Both the robot and the handset of our toy use AA cells, and each has two end contacts where a wire is soldered. One part should serve all four places, at plus and minus ends alike: 800,000 a year.

Origin: the cell's axis at the bay's end wall; z runs into the bay. The floor lies 7.15 mm below the axis and is 1.2 mm thick. A groove 0.75 mm wide runs along the end wall, behind a lip that ends at z 1.85 and stands 4.2 mm above the floor. A cell's shoulder can rest on that lip, and its plus cap may be just 1 mm high. Sideways the groove ends 6.1 mm from the axis; the next contact begins 9.5 mm away on the other side. Below the axis a slot, 3.3 x 0.75 mm, goes through the floor.

At a minus end a coil spring, 3.8 mm inside, is soldered on and presses with 5 N. The current reaches about 1.5 A.

A flat plate in the groove would miss the shortest cap. With the cell's shoulder on the lip, a 1 mm cap ends at z 0.85, while a 0.5 mm plate ends at z 0.5. I press a dimple 0.6 mm high into the plate, so it reaches z 1.1 and meets the cap with 0.25 mm in hand. The dimple is 3.6 mm wide at its foot, so at a minus end it also centres the spring.

The plate is 11 mm wide, which fits the groove and leaves 4 mm to its neighbour. It stands 11.65 mm high, so the lip holds its lower part and the contact lies above.

A 3 mm tail passes through the floor and is folded over beneath it. The 2 mm tab locks the plate in place and takes the soldered wire.

Stamped DC01 steel is cheap and folds without cracking. Nickel plating keeps the contact clean and solderable.

CAD program (CadQuery, mm):

```python
"""Contact terminal."""

import math

import cadquery as cq

CELL_D = 14.3
CELL_PITCH = 15
CONTACT_T = 0.5
DIMPLE = (2.4, 0.6)
TAIL_W = 3
CONTACT_W, CONTACT_TOP = 11, 4.5
TAIL_ROOT, TAIL_BEND, TAB_L = 1, 0.25, 2  # the tail is folded under the floor of the bay: straight length, inner radius, tab


def contact_outline(cells, tail_x, tail):
    """A flat contact plate about the axis of its first cell, with corner radii; the tail goes through the bay's floor."""
    right, low, (x0, x1) = CONTACT_W / 2 + CELL_PITCH * (cells - 1), -CELL_D / 2, (tail_x - TAIL_W / 2, tail_x + TAIL_W / 2)
    return [(-CONTACT_W / 2, CONTACT_TOP, 1), (-CONTACT_W / 2, low, 0.5), (x0, low, 0), (x0, low - tail, 0), (x1, low - tail, 0), (x1, low, 0),
            (right, low, 0.5), (right, CONTACT_TOP, 1)]


def contact_blank(cells, tail_x, tail):
    outline, (flat, high) = contact_outline(cells, tail_x, tail), DIMPLE
    plate = cq.Workplane("XY").polyline([p[:2] for p in outline]).close().extrude(CONTACT_T)
    for x, y, r in outline:
        if r:
            plate = plate.edges("|Z").edges(cq.selectors.NearestToPointSelector((x, y, CONTACT_T / 2))).fillet(r)
    for k in range(cells):  # a dimple meets the cell's cap, or centres a spring
        cone = cq.Workplane(obj=cq.Solid.makeCone(flat / 2 + high, flat / 2, high)).translate((CELL_PITCH * k, 0, 0))
        plate = plate.union(cone.translate((0, 0, CONTACT_T))).cut(cone)
    return plate


cells = 1
tail_x = 0.0

root, outer = -CELL_D / 2 - TAIL_ROOT, TAIL_BEND + CONTACT_T
s = math.sqrt(0.5)
tail = (
    cq.Workplane("YZ").workplane(offset=tail_x)
    .moveTo(root, 0)
    .threePointArc((root - outer * s, outer - outer * s), (root - outer, outer))
    .lineTo(root - outer, outer + TAB_L)
    .lineTo(root - TAIL_BEND, outer + TAB_L)
    .lineTo(root - TAIL_BEND, outer)
    .threePointArc((root - TAIL_BEND * s, outer - TAIL_BEND * s), (root, CONTACT_T))
    .close()
    .extrude(TAIL_W / 2, both=True)
)

result = contact_blank(cells, tail_x, TAIL_ROOT).union(tail)
```
